The table of a hand-lever shear carries 80 kg of sheet, 760 mm above the floor, on legs 580 mm high. Measured in mm from the near end of the cutting line (x along, y back, z up), its back holds the fixed blade (49.2 high, 11.2 thick plus 1 of shims, x=230–1505; seven M10 screws from x=262 every 200, z=-30), the pivot housing on y=-8 (M16 at x=60/204, z=-88/-131; 12 mm dowels at x=44/220, z=-109.5; 280 Nm side moment) and a stop bracket (M8 at x=1431, z=-97 and x=1495, z=-88). Legs bolt on below (M12 at x=57/1463, y=-310/-70), as does a gauge guide at z=-120 (M12 at x=815/925, y=-167/-48); on top go a side guide (M6 at x=1511, y=-60/-325/-590) and a fence on two M8 square-necked bolts 803 apart, sliding from y=-115 to -475 and skewing 20 degrees; 300 a year.

The table has to hold blade and pivot in line, so it is one grey iron casting with all their seats milled on it. Sand casting gives ribs and pads without welding.

- The top is 22 mm thick on ribs that draft thickens from 16 mm at the bays' mouth; what is left of them is 20 mm (back) to 22 mm (front) at the lower edge and 23 mm under the top. The back wall is 28 mm, since blade and housing both hang on it.
- That wall is 180 mm deep at the ends, where the housing and legs bolt on, and 115 mm between.
- A step milled 4.2 mm into the back face seats the blade and its shims, which leaves the blade's face on the cutting plane.
- Two extra ribs come down to the gauge guide's pad at z=-120.
- The fence slots are 9 mm wide, so the bolts' 8 mm square necks slide but cannot turn. The far slot has a 205 mm turn with a short mitre that leads the neck round the corner.
- Dowel holes are reamed 0.03 mm under size to keep the dowels.

CAD program (FreeCAD, mm):

```python
"""Table."""

import math

import FreeCAD as App
import Part
from FreeCAD import Vector

DRAFT = 1.2  # on all castings
STOCK = 3  # on cast faces that are machined
TABLE_L, TABLE_H, TABLE_DEEP = 1520, 760, 180
FRONT, BACK = -640, -8
LIP, END_WALL = 50, 18
TOP_T, BACK_WALL, BACK_DEEP = 22, 28, 115
RIB_X, RIB_T, RIB_DEEP = (180, 560, 1200), 16, 95
FLANGE_W, FLANGE_T = 83, 22
SLOT_X, SLOT_Y, SLOT_W, SLOT_TURN = (297, 1100), (-115, -475), 9, 205  # for the square necks of DIN 603 M8 bolts
SLOT_MITRE = 8  # leads the neck round the slot's turn
LEG_X = 3
LEG_Y = -190
LEG_TOP = 181
LEG_BOLT = (120, 54)
PIVOT_X, PIVOT_UP = 152, 47
HOUSING_SCREWS = [(x, z) for x in (-92, 52) for z in (-135, -178)]
HOUSING_DOWELS = [(-108, -156.5), (68, -156.5)]
DOWEL_TIGHT = 0.03
BLADE_T = 11.2
BLADE_PITCH = 200
EDGE_R = 5600
EDGE_CENTRE = (-303, 5515)
LOWER_X, LOWER_W = (230, 1505), 49.2
LOWER_HOLES = [(262 + BLADE_PITCH * i, -30) for i in range(7)]
SHIM_T = 1
LOWER_SEAT_Y = -BLADE_T - SHIM_T
ARM_UP = 14
SWING = (-9.2, 24)
RULE_W = 25
RULE_SCREWS = (-60, -325, -590)
RULE_SCREW_X = 16
GAUGE_X = 870
GAUGE_Z = 575
GUIDE_H = 65
GUIDE_Y = (-195, -20)
GUIDE_BOLTS = [(x, y) for x in (-55, 55) for y in (-167, -48)]
BUFFER_SLOPE = 17.4
BUFFER_H = 30
BRACKET_T = 8
BRACKET_SCREWS = [(-115, -62), (-50, -62)]
PITCH = {6: 1, 8: 1.25, 10: 1.5, 12: 1.75, 16: 2}
X, Z = Vector(1, 0, 0), Vector(0, 0, 1)


def polar(centre, radius, angle):
    return centre[0] + radius * math.cos(math.radians(angle)), centre[1] + radius * math.sin(math.radians(angle))


def on_blade(up, angle):
    """The point that lies so far above the upper blade's edge, where the edge has that slope."""
    return polar(EDGE_CENTRE, EDGE_R - up, angle - 90)


def facing(at, way):
    return App.Placement(Vector(*at), App.Rotation(Z, Vector(*way)))


def rounded(corners):
    """A face through corners (u, v) or (u, v, radius)."""
    points = [Vector(c[0], c[1], 0) for c in corners]
    turns = []
    for i, c in enumerate(corners):
        at = points[i]
        if len(c) == 2:
            turns.append((at, at, at))
            continue
        before = (points[i - 1] - at).normalize()
        after = (points[(i + 1) % len(points)] - at).normalize()
        half = before.getAngle(after) / 2
        reach = c[2] / math.tan(half)
        middle = at + (before + after).normalize() * (c[2] / math.sin(half) - c[2])
        turns.append((at + before * reach, middle, at + after * reach))
    edges = []
    for i, (start, middle, stop) in enumerate(turns):
        edges.append(Part.LineSegment(turns[i - 1][2], start).toShape())
        if len(corners[i]) > 2:
            edges.append(Part.Arc(start, middle, stop).toShape())
    return Part.Face(Part.Wire(edges))


def mirrored(half):
    return half + [(-c[0], *c[1:]) for c in reversed(half)]


def along_x(corners, a, b):
    """A prism from x = a to x = b, with its section drawn in y and z."""
    face = rounded(corners)
    face.Placement = App.Placement(Vector(a, 0, 0), App.Rotation(Vector(1, 1, 1), 120))
    return face.extrude(Vector(b - a, 0, 0))


def along_y(corners, a, b):
    """A prism from y = a to y = b, with its section drawn in x and z."""
    face = rounded(corners)
    face.Placement = App.Placement(Vector(0, a, 0), App.Rotation(X, 90))
    return face.extrude(Vector(0, b - a, 0))


def inset(depth):
    return abs(depth) * math.tan(math.radians(DRAFT))


def tapered(a, b, z, depth):
    """A section from a to b that narrows away from z."""
    return [(a, z), (b, z), (b - inset(depth), z + depth), (a + inset(depth), z + depth)]


def drafted(x, y, z, depth, corner, radius=0):
    """A boss or pocket with round corners that narrows away from z, with its far edges rounded."""
    x_low, x_high = x[0] + corner, x[1] - corner
    y_low, y_high = y[0] + corner, y[1] - corner
    pieces = [along_y(tapered(x[0], x[1], z, depth), y_low, y_high)]
    radii = [corner, corner - inset(depth)]
    if depth < 0:
        radii.reverse()
    for i, (u, v) in enumerate([(x_high, y_high), (x_low, y_high), (x_low, y_low), (x_high, y_low)]):
        at = Vector(u, v, min(z, z + depth))
        pieces.append(Part.makeCone(radii[0], radii[1], abs(depth), at, Z, 90).rotated(at, Z, 90 * i))
    part = along_x(tapered(y[0], y[1], z, depth), x_low, x_high).multiFuse(pieces).removeSplitter()
    if radius:
        part = part.makeFillet(radius, [e for e in part.Edges if abs(e.CenterOfMass.z - z - depth) < 0.01])
    return part


def block(x, y, z):
    return Part.makeBox(x[1] - x[0], y[1] - y[0], z[1] - z[0], Vector(x[0], y[0], z[0]))


def outline(parts):
    """A face inside lines (a, b) and arcs (a, middle, b)."""
    edges = []
    for part in parts:
        points = [Vector(p[0], p[1], 0) for p in part]
        curve = Part.Arc(*points) if len(points) == 3 else Part.LineSegment(*points)
        edges.append(curve.toShape())
    return Part.Face(Part.Wire(edges))


def straight_slot(x):
    r, (top, end) = SLOT_W / 2, SLOT_Y
    return outline([
        ((x + r, top), (x, top + r), (x - r, top)),
        ((x - r, top), (x - r, end)),
        ((x - r, end), (x, end - r), (x + r, end)),
        ((x + r, end), (x + r, top)),
    ])


def turned_slot(x):
    r, (top, end) = SLOT_W / 2, SLOT_Y
    left = x - SLOT_TURN
    mitre = SLOT_MITRE + r * (math.sqrt(2) - 1)
    return outline([
        ((x + r, top), (x, top + r), (x - r, top)),
        ((x - r, top), (x - r, end + mitre)),
        ((x - r, end + mitre), (x - mitre, end + r)),
        ((x - mitre, end + r), (left, end + r)),
        ((left, end + r), (left - r, end), (left, end - r)),
        ((left, end - r), (x, end - r)),
        ((x, end - r), polar((x, end), r, -45), (x + r, end)),
        ((x + r, end), (x + r, top)),
    ])


def tapped(d, depth):
    """A tapped hole down from z = 0, with the tap drill's hole and point under it."""
    core, drilled = round(d - PITCH[d], 1) / 2, depth + 4
    section = [(0, 1), (d / 2, 1), (d / 2, -depth), (core, -depth), (core, -drilled), (0, -drilled - 0.6 * core), (0, 1)]
    face = Part.Face(Part.makePolygon([Vector(r, 0, z) for r, z in section]))
    return face.revolve(Vector(0, 0, 0), Z, 360)


LEG_BOLTS = [(x, LEG_Y + y) for x in (LEG_X + LEG_BOLT[1], TABLE_L - LEG_X - LEG_BOLT[1]) for y in (-LEG_BOLT[0], LEG_BOLT[0])]
PAD_Z = GAUGE_Z + GUIDE_H - TABLE_H
NOSE = on_blade(ARM_UP, BUFFER_SLOPE)
BRACKET_AT = (
    App.Placement(Vector(PIVOT_X, 0, PIVOT_UP), App.Rotation(X, 90))
    * App.Placement(Vector(0, 0, 0), App.Rotation(Z, SWING[0]))
    * App.Placement(Vector(NOSE[0], NOSE[1], 0), App.Rotation(Z, BUFFER_SLOPE))
    * App.Placement(Vector(0, -BUFFER_H, 0), App.Rotation())
)


def table_casting():
    near, far, back = END_WALL + 3, TABLE_L - END_WALL - 3, BACK - BACK_WALL
    under, lip = -TABLE_DEEP - STOCK, FRONT + END_WALL
    casting = drafted((0, TABLE_L), (FRONT, BACK + 7), STOCK, -TABLE_DEEP - 2 * STOCK, 6)
    # bays between the ribs
    starts, ends = [near, *(x + RIB_T / 2 for x in RIB_X)], [*(x - RIB_T / 2 for x in RIB_X), far]
    for a, b in zip(starts, ends):
        casting = casting.cut(drafted((a, b), (lip, back), under, TABLE_DEEP + STOCK - TOP_T, 12, 8))
    below_ribs = along_x([(lip, -LIP), (back, -RIB_DEEP), (back, -200), (lip, -200)], 0, TABLE_L)
    for x in RIB_X:
        gap = along_x(tapered(lip, back, under, TABLE_DEEP), x - 25, x + 25)
        casting = casting.cut(below_ribs.common(gap))
    # lip and tapered ends
    ends_off = [(FRONT, -LIP), (FRONT + 8, -LIP), (LEG_Y - LEG_TOP, -TABLE_DEEP), (LEG_Y - LEG_TOP, -200), (FRONT, -200)]
    casting = casting.cut(along_x(ends_off, 0, TABLE_L))
    lip_off = [(FRONT, -LIP), (lip + 20, -LIP), (lip + 20, -200), (FRONT, -200)]
    casting = casting.cut(along_x(lip_off, near + 12, far - 12))
    # the back wall is shallower between the legs
    back_off = [(285, -TABLE_DEEP - STOCK), (445, -BACK_DEEP, 100), (1250, -BACK_DEEP, 100), (1410, -TABLE_DEEP - STOCK)]
    casting = casting.cut(along_y(back_off, -60, 0))
    for a, b in ((near - 6, FLANGE_W), (TABLE_L - FLANGE_W, far + 6)):
        top, depth = FLANGE_T - TABLE_DEEP, -FLANGE_T - STOCK
        flange = along_x(tapered(LEG_Y - LEG_TOP, back + 6, top, depth), 0, TABLE_L)
        casting = casting.fuse(flange.common(along_y(tapered(a, b, top, depth), FRONT, 0)))
    # two ribs carry the gauge guide
    slope = along_x(
        [(BACK - 8, 0), (BACK - 8, PAD_Z - STOCK), (GUIDE_Y[0] - 10, PAD_Z - STOCK), (-440, -TOP_T), (-440, 0)], 0, TABLE_L
    )
    for x in (GAUGE_X + GUIDE_BOLTS[0][0], GAUGE_X - GUIDE_BOLTS[0][0]):
        rib = along_y(mirrored([(25, -10), (25, -TOP_T), (15, -TOP_T, 8), (12, -TABLE_DEEP)]), FRONT, 0)
        casting = casting.fuse(slope.common(rib.translated(Vector(x, 0, 0))))
    return casting.removeSplitter()


TABLE_DOWELS = [(PIVOT_X + x, BACK, PIVOT_UP + z) for x, z in HOUSING_DOWELS]
TABLE_TAPS = [
    (10, 33, (0, 1, 0), [(x, LOWER_SEAT_Y, z) for x, z in LOWER_HOLES]),
    (16, 36, (0, 1, 0), [(PIVOT_X + x, BACK, PIVOT_UP + z) for x, z in HOUSING_SCREWS]),
    (8, 34, (0, 1, 0), [BRACKET_AT.multVec(Vector(x, y, BRACKET_T)) for x, y in BRACKET_SCREWS]),
    (12, 26, (0, 0, -1), [(x, y, -TABLE_DEEP) for x, y in LEG_BOLTS]),
    (12, 24, (0, 0, -1), [(GAUGE_X + x, y, PAD_Z) for x, y in GUIDE_BOLTS]),
    (6, 13, (0, 0, 1), [(TABLE_L - RULE_W + RULE_SCREW_X, y, 0) for y in RULE_SCREWS]),
]

table = table_casting()
table = table.common(block((-5, TABLE_L + 5), (FRONT - 5, BACK), (-TABLE_DEEP, 0)))
table = table.cut(block((GAUGE_X - 90, GAUGE_X + 90), (-260, 0), (-200, PAD_Z)))
table = table.cut(block((LOWER_X[0] - 20, TABLE_L + 5), (LOWER_SEAT_Y, 0), (-LOWER_W, 5)))
for slot in (straight_slot(SLOT_X[0]), turned_slot(SLOT_X[1])):
    table = table.cut(slot.extrude(Vector(0, 0, -TOP_T - 1)))
for d, depth, way, places in TABLE_TAPS:
    for p in places:
        table = table.cut(tapped(d, depth).transformed(facing(p, way).toMatrix()))
for p in TABLE_DOWELS:
    table = table.cut(Part.makeCylinder((12 - DOWEL_TIGHT) / 2, BACK_WALL + 8, Vector(*p), Vector(0, -1, 0)))

result = table.removeSplitter()
Part.show(result)
```
